A water pump and its strainer hang side by side beneath the 6 mm deck of a robot car, and this part holds both; 12 are needed a year. Taking the pump's axis and front face as datum, the pump has a 24.4 mm can 31 mm long with a wider head behind, the strainer is 20 mm across with its axis parallel at 30 mm to one side, from 12 to 42 mm back, and the deck's underside lies 21 mm above both axes. Two M3 bolts, 45 mm long, come down through the deck 16.1 mm from the pump's axis toward the strainer, at 18 and 26 mm back; the units weigh 68 g, vibrate, get splashed and must slide out for cleaning. A water tank behind the pump leaves it about 15 mm to move back.

The bolts already pass between the two cylinders, so they can do the gripping as well. I put a collar round each unit, join them by one stem and cut a 1.5 mm slit across the stem into both collars. Tightening the bolts draws the slit shut and grips pump and strainer together; slackening them loosens both, and the strainer slides out forward. The pump's wide head lets it out only backward, which takes 30 mm where the tank leaves 15, so for the pump the bolts come out and the clamp is taken off the deck first.

The collars have 2 mm walls and 0.1 mm play on the diameter, so little closing is needed. The stem is 16 mm wide and reaches from the deck to 13 mm below the axes. With the deck that makes a 40 mm grip, which leaves the 45 mm bolts room for a lock nut.

PETG stands water and flexes without cracking. It is printed lying on its end, so the layers run round the collars. At 15.6 mm long it stays on the pump's can, clear of the head.

The part in FreeCAD (millimetres):

```python
"""Pump clamp. Two collars on one stem; the bolts between them draw the slit shut. The axes of pump and strainer lie in z = 0, along y; the pump's is at x = 0, and y = 0 is the clamp's middle, 22 behind the pump's front face."""

import FreeCAD as App
import Part
from FreeCAD import Vector

M3_CLEAR = 3.4
DECK_UNDER = 57
PUMP_Z = 36
STRAINER_X = -30
PUMP_CAN_D, STRAINER_D = 24.4, 20
CLAMP_L = 15.6
CLAMP_SLIT = 1.5
CLAMP_WALL = 2
CLAMP_STEM = 16
CLAMP_PLAY = 0.1
CLAMP_BOLT_PITCH = 8
CLAMP_X = (STRAINER_X + STRAINER_D / 2 - PUMP_CAN_D / 2) / 2
CLAMP_DROP = 13
EDGE = 0.5  # lead-in chamfers

height = DECK_UNDER - PUMP_Z + CLAMP_DROP
stem = Part.makeBox(CLAMP_STEM, CLAMP_L, height, Vector(CLAMP_X - CLAMP_STEM / 2, -CLAMP_L / 2, -CLAMP_DROP))
collars, bores, bore_radii = [], [], []
for x, d in ((STRAINER_X, STRAINER_D), (0, PUMP_CAN_D)):
    base = Vector(x, -CLAMP_L / 2, 0)
    r = (d + CLAMP_PLAY) / 2
    collars.append(Part.makeCylinder(d / 2 + CLAMP_WALL, CLAMP_L, base, Vector(0, 1, 0)))
    bores.append(Part.makeCylinder(r, CLAMP_L, base, Vector(0, 1, 0)))
    bore_radii.append(r)
clamp = stem.multiFuse(collars).removeSplitter().cut(bores)

rims = [
    e for e in clamp.Edges
    if isinstance(e.Curve, Part.Circle) and any(abs(e.Curve.Radius - r) < 1e-4 for r in bore_radii)
]
clamp = clamp.makeChamfer(EDGE, rims)

slit = Part.makeBox(CLAMP_STEM, CLAMP_L, CLAMP_SLIT, Vector(CLAMP_X - CLAMP_STEM / 2, -CLAMP_L / 2, -CLAMP_SLIT / 2))
clamp = clamp.cut(slit)
for y in (-CLAMP_BOLT_PITCH / 2, CLAMP_BOLT_PITCH / 2):
    clamp = clamp.cut(Part.makeCylinder(M3_CLEAR / 2, height + 2, Vector(CLAMP_X, y, -CLAMP_DROP - 1)))

result = clamp.removeSplitter()
Part.show(result)
```
